Hood of an indoor pet robot, 30,000 a year, -5 to 60 °C; a cat may press 30 N on it. Datum: floor under the wheel axle; x aft, y right, z up, mm.

- Lower shell: seam at z 23 at the nose (x -74.5), 101.5 over the wheels (x 10, y ±83.5), 64 at the tail (x 88), with an inner lip. Four 2.9 screws from below at (-27, ±32.5, 66), (58, ±57, 80).
- Face: oval 50 × 43.6, centre (-57, 0, 62.3), leaning back 26°.
- Treat bowl: 86.8 across at (24, 0); screws at z 83, four on radius 48 at 50, 130, 230, 310°, two at (-31, ±17). Two fingers on it shut the hinge pin in from below.
- Lid: x -30 to 78, y ±47.5, seated at z 97 to 105; its hinge arm, 16 wide, turns on a pin 2.5 × 22 at x -36, z 87; 12 wide fingertip catch hooking at x 71, z 81.5.
- Optics: screws at (-41, ±24, 66).
- Card board at (75, -13.5, 68), 1 thick, held from below by two 2.2 screws at (77, -24), (77, -3); antenna 30 × 8 at (8, 49, 90).

The shell is a visible cover that carries the face, lid and treat bowl, so I mould it in white ABS, which is tough and takes a gloss. The wall is 2.5 mm. The mould parts along the seam and draws straight up. Only the leaning face seat needs a slide.

All screw bosses hang straight down from the skin, so they leave with the core. Those for 2.9 screws are 6 mm across with 2.3 mm pilots. Under the lid the skin drops to a 2.4 mm deck, open where the bowl and the hinge arm come through. Two lugs bear on the hinge pin.

Behind the bowl a scoop about 20 mm wide admits a fingertip to the catch, which hooks under a slot in its floor. The face sits 1.2 mm deep on a ledge with 0.25 mm round it, so glue stays hidden. A 0.3 mm reveal at the seam hides small mismatch. A thin fin carries the antenna, and a notch in the tail's rim lets the card in.

The model, in build123d:

```python
"""Upper shell."""

import functools
import math
from itertools import accumulate
from build123d import *
from build123d.topology import SkipClean

WALL = 2.5
RIB_DRAFT = 0.6
SHUT_OFF = 3
BOSS = 6.0
PILOT = 2.3
SMALL_BOSS = 4.6
SMALL_PILOT = 1.75
TOP_AXIS, TOP_STEP = (8, 24), 20
SHOULDER_Y, TIP_Y, WING_BEND, VALLEY_BLEND, CREST_R = 45, 80, 20, 3, 2.5
TOP_ROWS = [  # dome's crown, dome's shoulder, wing's root, wing's tip
    (66, 50, 119, 125), (74, 58, 98, 118), (79, 64, 84, 106), (80, 66, 75, 94), (83, 67, 69, 89), (88, 74, 71, 86), (98, 86, 81, 89), (104, 91, 90, 87),
    (101, 87, 90, 79), (93, 85, 86, 78), (90, 84, 84, 78)]  # the tail
SEAM_ROWS = [
    (-74.5, 0, 23, 3, 22), (-72.5, 13.5, 27, 4, 24), (-68.5, 26, 36, 6, 23), (-63.5, 38, 48, 8, 18), (-56.5, 49.5, 60.5, 11, 12), (-47.5, 61, 73, 13, 7),
    (-37, 70, 84, 13, 3), (-24, 77, 93.5, 12, 1.5), (-9, 81.5, 99.5, 11, 1.5), (10, 83.5, 101.5, 10, 1.5), (30, 83, 97.5, 10, 1.5), (46, 79.5, 88, 11, 1.5), (59, 74, 78, 12, 1.5),
    (70.5, 62.5, 70, 12, 1.5), (81, 45, 66, 12, 1.5), (86.5, 23, 64.5, 10, 1.5), (88, 0, 64, 10, 1.5)]  # the tail
REVEAL, LIP_H, LIP_IN, LIP_PLAY = 0.3, 2.0, 1.3, 0.15
SHELL_SCREWS = [(x, s * y, z) for x, y, z in ((-27, 32.5, 66), (58, 57, 80)) for s in (-1, 1)]
BELLY_Z = 11
OPTICS = Plane((-46, 0, 62), x_dir=(0, -1, 0), z_dir=(-1, 0, 0))
FACE_CENTRE = (0, 0.3, 11)
FACE_TILT = 26
FACE_HALF = (25, 21.8)
FACE_SEAT = 1.2
FACE_LEDGE = 1.8
FACE_GAP = 0.25
BRACKET_EAR = (24, 4, -5)
LID_OUTLINE = [(-30, 0), (-27, 14), (-19, 25.5), (-8, 35), (5, 42.5), (19, 47), (34, 47.5),
               (50, 43), (64, 33), (74, 18), (78, 0)]  # the tail end
LID_SEAT = [(-40, 97.5), (-30, 97.8), (-19, 99), (5, 103), (27, 105), (50, 102.8), (66, 100.3), (78, 97), (88, 93)]
LID_GAP = 0.4
LID_FRONT_GAP = 1.2
DECK_T = 2.4
HINGE_X = -36
HINGE_Z = 87
PIN_D = 2.5
HINGE_PIN_L = 22
LUG_Y = 9.7
LUG_T = 2.6
ARM_W = 16
KNUCKLE_R = 2.8
SLOT_X = -29.6
SCOOP_Z, SCOOP_W, SCOOP_KNEE, SCOOP_FALL = 84, 20, 72.5, 20  # a 14 mm fingertip presses the catch here with 9 N, and lifts the lid's tail
CATCH_X = 69
CATCH_T = 1.35
CATCH_W = 12
CATCH_LEAN = 0.35
BARB_X = CATCH_X + CATCH_T + CATCH_LEAN
TRAY_X = 24
TRAY_Z = 81
WELL_R = 41.2
WELL_WALL = 2
WELL_EAR_Z, WELL_SCREW_R, WELL_SCREW_ANGLES, FINGER_SCREW = 83, 48, (50, 130, 230, 310), (-31, 17)
TAIL_X = 87.7
PORT_Y = -13.5
CARD_X = 75.2
CARD_Z = 68.1
CARD_T = 1
CARD_SCREW = (1.8, 10.5)
CARD_SLOT_W = 13
ANTENNA_X, ANTENNA_Y, ANTENNA_Z, ANTENNA_SIZE, FIN_T = 8, 49, 90, (30, 8, 0.2), 1.3
CUT, KEEP = Mode.SUBTRACT, Mode.INTERSECT


def tan(degrees):
    return math.tan(math.radians(degrees))


def polar(r, degrees):
    return r * math.cos(math.radians(degrees)), r * math.sin(math.radians(degrees))


def post(d, tip, root, at=(0, 0), draft=RIB_DRAFT):
    """A round post along z, d across at its tip and drafted toward its root; a negative draft gives a core pin, d across at its mouth."""
    length = abs(root - tip)
    return Solid.make_cone(d / 2, d / 2 + length * tan(draft), length, Plane((*at, tip), z_dir=(0, 0, root - tip)))


def pilot(d, mouth, floor, at=(0, 0)):
    """A cored blind hole with a lead-in."""
    return post(d, mouth, floor, at, -RIB_DRAFT).fuse(post(d + 0.6, mouth, mouth + math.copysign(0.5, floor - mouth), at, -45))


def rib(long, wide, tip, root, at=(0, 0), draft=RIB_DRAFT):
    """A drafted rib along z, long (x) by wide (y) at its tip."""
    grow = 2 * abs(root - tip) * tan(draft)
    return Solid.make_loft([Wire.make_rect(long + g, wide + g, Plane((*at, z))) for g, z in ((0, tip), (grow, root))], ruled=True)


def turned(*points):
    """A body of revolution about z through (radius, z) points."""
    return Solid.revolve(Face(Wire.make_polygon([(r, 0, z) for r, z in points])), 360, Axis.Z)


def across(plane, shape):
    """A feature that is drawn along z, laid along another plane's normal."""
    return shape.moved(plane.location)


def top_point(angle, y, inset=0.0):
    """The top skin: a dome and two wings that rise outward, blended in a valley."""
    def at(a, v):
        i = min(max(int(a / TOP_STEP + 1), 1), len(TOP_ROWS) - 3)
        u = a / TOP_STEP + 1 - i
        weights = (1 - u) ** 3, 3 * u ** 3 - 6 * u * u + 4, 3 * (u + u * u - u ** 3) + 1, u ** 3
        crown, shoulder, root, tip = (sum(w * r for w, r in zip(weights, column)) / 6 for column in zip(*TOP_ROWS[i - 1:i + 3]))
        dome = crown - (crown - shoulder) * (v / SHOULDER_Y) ** 2
        here, inner, outer = (math.hypot(k, WING_BEND) for k in (v, SHOULDER_Y, TIP_Y))
        wing = root + (tip - root) * (here - inner) / (outer - inner)
        ahead, up = polar((dome + wing + math.hypot(dome - wing, VALLEY_BLEND)) / 2, a)
        return Vector(TOP_AXIS[0] - ahead, v, TOP_AXIS[1] + up)
    normal = (at(angle + 0.5, y) - at(angle - 0.5, y)).cross(at(angle, y + 0.5) - at(angle, y - 0.5)).normalized()
    return at(angle, y) - normal * inset


@functools.cache
def under_top(inset=0.0):
    """All that lies under the top skin."""
    grid = [[top_point(angle, y, inset) for y in range(-90, 91, 3)] for angle in range(-6, 163, 4)]
    skin = Face.make_surface_from_array_of_points(grid, tol=0.02, min_deg=3, max_deg=3)
    return Solid.extrude(skin, (0, 0, -200))


def seam_ring(inset=0.0, lift=0.0, lip=0.0, level=None, lean=0.0, spread=1.0):
    """The seam, moved inward and up along a wall. lean: "band", "flank" or degrees inward; lip: the share of the lip's height; level: the flat section at that z."""
    rows = [(x, -y, *rest) for x, y, *rest in SEAM_ROWS[:0:-1]] + SEAM_ROWS[:-1]
    run = [0, *accumulate(math.dist(a[:2], b[:2]) for a, b in zip(rows, rows[1:] + rows[:1]))]
    plan = Edge.make_spline([row[:2] for row in rows], periodic=True)
    points = []
    for x, y, z, band, flank in rows:
        along = plan.tangent_at(Vector(x, y))
        rise = lift + lip * min(LIP_H, 0.1 + (z - SEAM_ROWS[0][2]) / 10) if level is None else level - z
        inward = inset + rise * tan({"band": band, "flank": -flank}.get(lean, lean))
        points.append(Vector((x + along.Y * inward) * spread, (y - along.X * inward) * spread, z + rise))
    return Wire([Edge.make_spline(points, periodic=True, parameters=run)])


def walled(*rings):
    return Solid.make_loft(rings, ruled=True)


def hollowed(outside, room):
    """A body with a room in it; both stand on the same flat, where the room is open."""
    (foot, *skin), (mouth, *lining) = (shape.faces().sort_by(Axis.Z) for shape in (outside, room))
    return Solid(Shell([*skin, *lining, Face(foot.outer_wire(), [mouth.outer_wire()])]))


def under_seam(lift):
    """What lies under the seam, from well outside the shells to just inside their walls."""
    return walled(seam_ring(-3, level=-20, spread=1.8), seam_ring(-3, lift, spread=1.8), seam_ring(-3, lift), seam_ring(5, lift), seam_ring(6, level=5))


def face_plane(ahead=0.0):
    """The leaning plane of the face's rim, in the optics' coordinates."""
    forward, up = polar(1, FACE_TILT)
    return Plane(FACE_CENTRE, x_dir=(1, 0, 0), z_dir=(0, up, forward)).offset(ahead)


def face_oval(grow, behind):
    """The face's outline drawn straight forward, from a plane that lies behind its rim."""
    with BuildPart() as oval:
        with BuildSketch(Plane((0, FACE_CENTRE[1], -10))):
            Ellipse(FACE_HALF[0] + grow, FACE_HALF[1] + grow)
        extrude(amount=80)
        split(bisect_by=face_plane(-behind))
    return oval.solid()


def under_seat(lift=0.0):
    """All that lies under the lid's seat."""
    line = [(x, z + lift) for x, z in LID_SEAT]
    with BuildPart() as block:
        with BuildSketch(Plane.XZ):
            with BuildLine():
                Spline(line)
                Polyline(line[-1], (line[-1][0], 60), (line[0][0], 60), line[0])
            make_face()
        extrude(amount=75, both=True)
    return block.solid()


def over_seat(grow=0.0, lift=0.0, front=0.0):
    """The lid's outline, standing on its seat."""
    points = [(x, -y) for x, y in LID_OUTLINE[:0:-1]] + LID_OUTLINE[:-1]
    plan = Edge.make_spline(points, periodic=True)
    outline = []
    for x, y in points:
        along = plan.tangent_at(Vector(x, y))
        out = grow + front * max(along.Y, 0)
        outline.append((x - along.Y * out, y + along.X * out))
    with BuildPart() as prism:
        with BuildSketch(Plane.XY.offset(80)):
            with BuildLine():
                Spline(outline, periodic=True)
            make_face()
        extrude(amount=60, dir=(0, 0, 1))
        add(under_seat(lift), mode=CUT)
    return prism.solid()


def well_screws():
    return [(TRAY_X + x, y) for x, y in (polar(WELL_SCREW_R, angle) for angle in WELL_SCREW_ANGLES)] + [(FINGER_SCREW[0], side * FINGER_SCREW[1]) for side in (-1, 1)]


def card_screws():
    return [(CARD_X + CARD_SCREW[0], PORT_Y + side * CARD_SCREW[1]) for side in (-1, 1)]


def bracket_screws():
    x, y, z = BRACKET_EAR
    return [OPTICS.from_local_coords((side * x, y, z)) for side in (1, -1)]


def scoop(grow=0.0, fall=SCOOP_FALL):
    """The recess under the lid's tail; behind the catch its floor falls away, which lets a fingertip in."""
    start, knee, floor, top = TRAY_X + WELL_R - 2, SCOOP_KNEE + grow, SCOOP_Z - grow, 106
    with BuildPart() as recess:
        with BuildSketch(Plane.XZ):
            Polygon((start, floor), (knee, floor), (knee + 16, floor - 16 * tan(fall)), (knee + 16, top), (start - 1, top), align=None)
        extrude(amount=SCOOP_W, both=True)
        add(rib(60, SCOOP_W + 2 * grow, floor - 10, top + 1, (knee, 0), SHUT_OFF), mode=KEEP)
    return recess.solid()


def catch_slot():
    """In the scoop's floor; the barb hooks under its rear edge."""
    return rib(8, CATCH_W + 3.2, SCOOP_Z + 0.1, SCOOP_Z - DECK_T - 0.5, (BARB_X + 0.2 - 4, 0))


def card_slot():
    """A notch in the upper shell's rim."""
    return rib(12, CARD_SLOT_W, CARD_Z, CARD_Z - 6, (TAIL_X, PORT_Y), 2 * SHUT_OFF)


@functools.cache
def make_upper_shell():
    """The hood; the faces along its seam stay divided at the tail, where their rings close."""
    with SkipClean(), BuildPart() as room:
        add(under_top(WALL))
        add(walled(seam_ring(LIP_IN - LIP_PLAY, level=0, lean=2), seam_ring(LIP_IN - LIP_PLAY), seam_ring(LIP_IN - LIP_PLAY, REVEAL, 1, lean="band"),
                   seam_ring(WALL, REVEAL, 1, lean="band"), seam_ring(WALL, level=128, lean="band")), mode=KEEP, clean=False)
        add(over_seat(2, -DECK_T), mode=CUT, clean=False)  # the deck under the lid
        with BuildSketch(Plane(OPTICS.location * face_plane(-FACE_SEAT - 1.5).location)):  # a pad behind the face's seat
            with Locations((0, -2)):
                Ellipse(FACE_HALF[0] + 1.5, FACE_HALF[0] + 3)
        extrude(amount=3.8, dir=(0, 0, 1), mode=CUT, clean=False)
        bosses = [(x, y, z) for x, y, z in SHELL_SCREWS] + [(x, y, WELL_EAR_Z) for x, y in well_screws()] + [tuple(p) for p in bracket_screws()]
        add([post(BOSS, z, 115, (x, y)) for x, y, z in bosses], mode=CUT, clean=False)
        add([post(SMALL_BOSS, CARD_Z + CARD_T, 105, at) for at in card_screws()], mode=CUT, clean=False)
        add([rib(9, LUG_T, HINGE_Z - PIN_D / 2 + 0.1, 102, (HINGE_X, side * LUG_Y)) for side in (-1, 1)], mode=CUT, clean=False)  # hinge lugs
        add(rib(ANTENNA_SIZE[0] + 2, FIN_T, ANTENNA_Z - ANTENNA_SIZE[1] / 2 - 1, 115, (ANTENNA_X, ANTENNA_Y)), mode=CUT, clean=False)  # carries the antenna
        add(scoop(DECK_T, SCOOP_FALL + 8), mode=CUT, clean=False)
    with BuildPart() as outside:
        add(under_top())
        add(walled(seam_ring(level=0, lean="band"), seam_ring(level=125, lean="band")), mode=KEEP)
        fillet([e for e in outside.edges() if e.center().Z > BELLY_Z and e.length > 100 and e.start_point().Z > BELLY_Z < e.end_point().Z], CREST_R)  # the crest of the fenders
    with BuildPart() as openings:  # for the well, the hinge arm and its pin
        with Locations((TRAY_X, 0)):
            r = WELL_R + WELL_WALL + 0.3
            add(turned((0, TRAY_Z - 1), (r + 0.9, TRAY_Z - 1), (r + 0.1, 95), (r, 108), (0, 108)))
        with Locations((HINGE_X, 0, HINGE_Z)):
            Cylinder(KNUCKLE_R + 0.4, ARM_W + 0.4, rotation=(90, 0, 0))
        with Locations((SLOT_X, 0, 98)):
            Box(15, ARM_W + 0.8, 12, align=(Align.MIN, Align.CENTER, Align.CENTER))
        with BuildSketch(Plane.XZ):
            with Locations((HINGE_X, HINGE_Z - 1.5)):
                SlotCenterToCenter(3, PIN_D + 0.15, rotation=90)
        extrude(amount=HINGE_PIN_L / 2 + 1, both=True)
    with SkipClean(), BuildPart() as shell:
        add(hollowed(outside.solid(), room.solids().sort_by(SortBy.VOLUME)[-1]), clean=False)
        add(under_seam(REVEAL), mode=CUT, clean=False)
        add(over_seat(LID_GAP, front=LID_FRONT_GAP - LID_GAP), mode=CUT, clean=False)
        seat = across(OPTICS, face_oval(FACE_GAP, FACE_SEAT).fuse(face_oval(-FACE_LEDGE, FACE_SEAT + 2.5)))
        pilots = [pilot(PILOT, z, z + depth, (x, y)) for (x, y, z), depth in zip(bosses, [21] * 2 + [13] * 2 + [16] * 4 + [9.5] * 2 + [14.5] * 2)]
        pilots += [pilot(SMALL_PILOT, CARD_Z + CARD_T, CARD_Z + depth, at) for at, depth in zip(card_screws(), (15, 12))]
        add([openings.part, seat, *pilots], mode=CUT, clean=False)
        add([scoop(), catch_slot(), card_slot()], mode=CUT, clean=False)
    return shell.part


result = make_upper_shell()
```
